- Guides a track's idler fore and aft in the front of a side beam.
- Datum: y forward from the machine's middle; heights from the beam's axis.
- Beam: 52 × 52 mm inside, open at y 415.
- Nose plate, which carries the idler: its flat rear face is at y 477 as set.
- Travel from there: 55 mm back and 35 mm forward, limited at both ends by a 16 mm pin across the beam at y 380.
- The tensioner pushes the nose plate forward 63 mm above the axis, and the idler pushes it back 10 mm above, each with up to 22 kN.
- It must still slide after work in mud.
- Make 200 a year.

The two pushes lie 53 mm apart and try to tip the idler, with 22 × 53 = 1,170 N·m at worst. A long square tube takes this as bending and cannot turn in the beam.

I use 50 × 50 × 5 mm S355, which leaves 1 mm a side for paint and dirt. The stress is about 105 MPa in the whole section, but more beside the slot. At 260 mm long, it still has 163 mm in the beam when fully out.

The tube is sawn and welded to the nose plate. A slot is milled through both side walls, near the neutral axis for this bending. Its length is the travel plus the pin, 55 + 35 + 16 = 106 mm. Its 19 mm height gives the pin 1.5 mm above and below, so the tube's faces do the guiding.

The slot sets the wall's thickness. With the idler set 20 mm out for wear, the tube bears on the beam's mouth with 1,170 / 0.178 = 6,600 N, which bends the strip under the slot with about 130 N·m. With a 4 mm wall, the strip's section modulus would be 445 mm³, so this would give 290 MPa, and the main bending would add 95 MPa: 385 MPa against a yield of 355 MPa. The 5 mm wall raises the modulus to 535 mm³, which brings the stress down to 243 + 80 = 323 MPa.

The part in FreeCAD (millimetres):

```python
"""Slider, along z from its rear end, which is at y 217 as set; y is up, from the beam's axis."""

import FreeCAD as App
import Part
from FreeCAD import Vector

END_Y, END_Z = 522, 285  # sprocket behind, idler ahead
WHEEL_D, IDLER_D = 150, 240
ROLLER_Z = END_Z + IDLER_D / 2 - WHEEL_D / 2
HEAVY = 20
WALL, TUBE_R = 5, 8  # a 4 mm wall would yield beside the slot
CROSS = 60
BEAM_H = CROSS
BEAM_Z = 275
BEAM_TOP = BEAM_Z + BEAM_H / 2
EYE_H = ROLLER_Z - BEAM_TOP  # from the idler's axle to the nose plate's front face, and from a top roller's axle to the beam's top
SLIDE_BACK, WEAR = 55, 20  # back to fit the track; out as it is set again under the working load, and as it wears
TAKE_UP = 15  # further out, as the tensioner's spring takes up slack in the track
SLIDE_OUT = WEAR + TAKE_UP
NOSE_T = HEAVY
NOSE_Y = END_Y - EYE_H - NOSE_T  # its rear face
SLIDER_W, SLIDER_H, SLIDER_L = 50, 50, 260
STOP_PIN_D, STOP_PIN_Y, STOP_SLOT_W = 16, 380, 19


def rounded_rectangle(width, height, radius):
    x, y = width / 2 - radius, height / 2 - radius
    arcs = [
        Part.makeCircle(radius, Vector(cx, cy, 0), Vector(0, 0, 1), angle, angle + 90)
        for cx, cy, angle in ((x, y, 0), (-x, y, 90), (-x, -y, 180), (x, -y, 270))
    ]
    edges = []
    for arc, following in zip(arcs, arcs[1:] + arcs[:1]):
        edges += [arc, Part.makeLine(arc.Vertexes[-1].Point, following.Vertexes[0].Point)]
    return Part.Face(Part.Wire(edges))


def tube_section(width, height):
    outer = rounded_rectangle(width, height, TUBE_R)
    inner = rounded_rectangle(width - 2 * WALL, height - 2 * WALL, TUBE_R - WALL)
    return outer.cut(inner).Faces[0]


SLOT_L = SLIDE_BACK + SLIDE_OUT + STOP_PIN_D
SLOT_AT = STOP_PIN_Y + (SLIDE_BACK - SLIDE_OUT) / 2 - (NOSE_Y - SLIDER_L)  # from the slider's rear end

slider = tube_section(SLIDER_W, SLIDER_H).extrude(Vector(0, 0, SLIDER_L))

r = STOP_SLOT_W / 2
low, high = SLOT_AT - SLOT_L / 2, SLOT_AT + SLOT_L / 2
x = -SLIDER_W
a, b = Vector(x, r, low + r), Vector(x, r, high - r)
c, d = Vector(x, -r, high - r), Vector(x, -r, low + r)
slot = Part.Wire([
    Part.LineSegment(a, b).toShape(),
    Part.Arc(b, Vector(x, 0, high), c).toShape(),
    Part.LineSegment(c, d).toShape(),
    Part.Arc(d, Vector(x, 0, low), a).toShape(),
])
slider = slider.cut(Part.Face(slot).extrude(Vector(2 * SLIDER_W, 0, 0)))

result = slider
Part.show(result)
```
